Please design the insulation under a vacuum oven's heated chamber, 400 a year. The floor reaches 200 °C, its heater 300 °C. The whole oven may use 300 W to hold 180 °C.

Measure down from the underside of the chamber's floor, sideways from its centreline, and forward from its back wall's outer face, where other insulation begins. In mm:

- Heat plate: 236 wide, 2 thick, with two lengthwise ridges at ±60, 31.5 wide and 35 deep.
- Heater clamps between the ridges reach 25 down. Studs at ±100 reach 16, with washers of 24.
- Legs stand 301 apart. Their top flanges turn inward to ±122, 1.5 thick plus welds.
- A hot frame, 6 thick and 35 deep, crosses the front from 272.5, and insulation of the same depth lies in front of it; lap over the two by about 10.
- Two fixing pins, 3 thick and 55 long, stand at 142, ±105.

The base is 61 down. For heater service, the insulation must drop out through an opening of 287 x 303.

The mat is of soluble alkaline earth silicate fibre board, which bears the heater's 300 °C and can be routed. The dust of ordinary ceramic fibre may cause cancer when breathed in, both at the router and under the oven at service. Soluble fibre doesn't stay in the lungs for long, but its dust still irritates: rout the board under extraction, and wear a dust mask to take it out. At 50 mm thick, a plain board this size passes 0.284 × 0.300 × 0.07 × 175 / 0.05 = 21 W. The grooves thin 64 mm of its width to 14.5, 88 mm to 24.5 and 52 mm to 33.5, which brings the loss to about 40 W.

The mat is 284 x 300 mm. That leaves 0.5 mm beside each leg and 1.5 mm all round in the base's opening.

Every groove is cut from the upper face and runs the full length, so one setup does them all:

- 240 wide, 2 deep, for the heat plate.
- 120 wide, 25.5 deep, for the heater clamps.
- Two of 32, 35.5 deep, for the ridges; 14.5 mm of board remains below them.
- Two of 26, 16.5 deep, for the outer studs and washers.
- From ±119 outward, 3 deep, for the legs' flanges and welds.

A step at the front, 11.5 long and 35 deep, laps over the frame and the insulation in front of it. Two 6 mm holes pass the pins with room for scatter, and 5 mm of each pin stands out below for a clip.

CAD program (build123d, mm):

```python
"""Floor mat, of soluble alkaline earth silicate fibre board; rout it under extraction. z = 0 is its upper face, and z points down; x = 0 is its middle, 142 forward of the back wall's outer face."""

from build123d import *

SKIN = 1
SHEET = 1.5
FRONT = 386
WALL_FACE = FRONT - SKIN  # of the front panel
WALL_X = WALL_FACE - SHEET  # its back
CHAMBER_D = 307
CHAMBER_T = 3
RIM_X = 395
BACK_X = RIM_X - CHAMBER_D
RIB_T = 6
RIB_OFF = 60
STAY_L = 20
HOOP_X, HOOP_H = WALL_X - STAY_L - RIB_T, 35  # rear face and depth of the hot frame at the front
LEG_LIP = 30
LEG_Y = 152
PLATE_W = 236
PLATE_T = 2
RIDGE_H = 35
RIDGE_W = 32
OUTER_STUDS = (70, 100)
BRACE_STUD_L = 25
PLATE_STUD_L = 16
PLATE_WASHER = (8.4, 24, 2)
MAT_T = 50
MAT_L = 284
MAT_PIN_D = 3
MAT_PIN_OFF = 105
MAT_X = BACK_X - CHAMBER_T + MAT_L / 2  # the mat's middle in the oven; its rear end butts against the insulation behind the chamber
FLOOR_MAT_W = 2 * (LEG_Y - SHEET) - 1
MAT_PIN_HOLE = MAT_PIN_D + 3
MAT_LAP = MAT_X + MAT_L / 2 - HOOP_X
WALL_GROOVES = [(0, PLATE_W + 4, PLATE_T), (0, 2 * RIB_OFF, BRACE_STUD_L + 0.5),  # along a mat: place, width, depth
                *((s * RIB_OFF, RIDGE_W, RIDGE_H + 0.5) for s in (-1, 1)), *((s * OUTER_STUDS[1], PLATE_WASHER[1] + 2, PLATE_STUD_L + 0.5) for s in (-1, 1))]
FLOOR_GROOVES = [*WALL_GROOVES, *((s * (LEG_Y - LEG_LIP / 2), LEG_LIP + 6, 2 * SHEET) for s in (-1, 1))]
ON = (Align.CENTER, Align.CENTER, Align.MIN)
BOTH = (-1, 1)
MAT_PINS = {"wall": [(0, s * MAT_PIN_OFF) for s in BOTH], "back": [(i * MAT_PIN_OFF, s * MAT_PIN_OFF) for i in BOTH for s in BOTH]}
width = FLOOR_MAT_W
grooves = FLOOR_GROOVES

with BuildPart() as mat:
    Box(MAT_L, width, MAT_T, align=ON)
    for y, wide, deep in grooves:
        with Locations((0, y)):
            Box(MAT_L, wide, deep, align=ON, mode=Mode.SUBTRACT)
    with Locations(((MAT_L - MAT_LAP) / 2, 0)):
        Box(MAT_LAP, width, HOOP_H, align=ON, mode=Mode.SUBTRACT)
    with Locations(MAT_PINS["wall"]):
        Hole(MAT_PIN_HOLE / 2)

result = mat.part
```
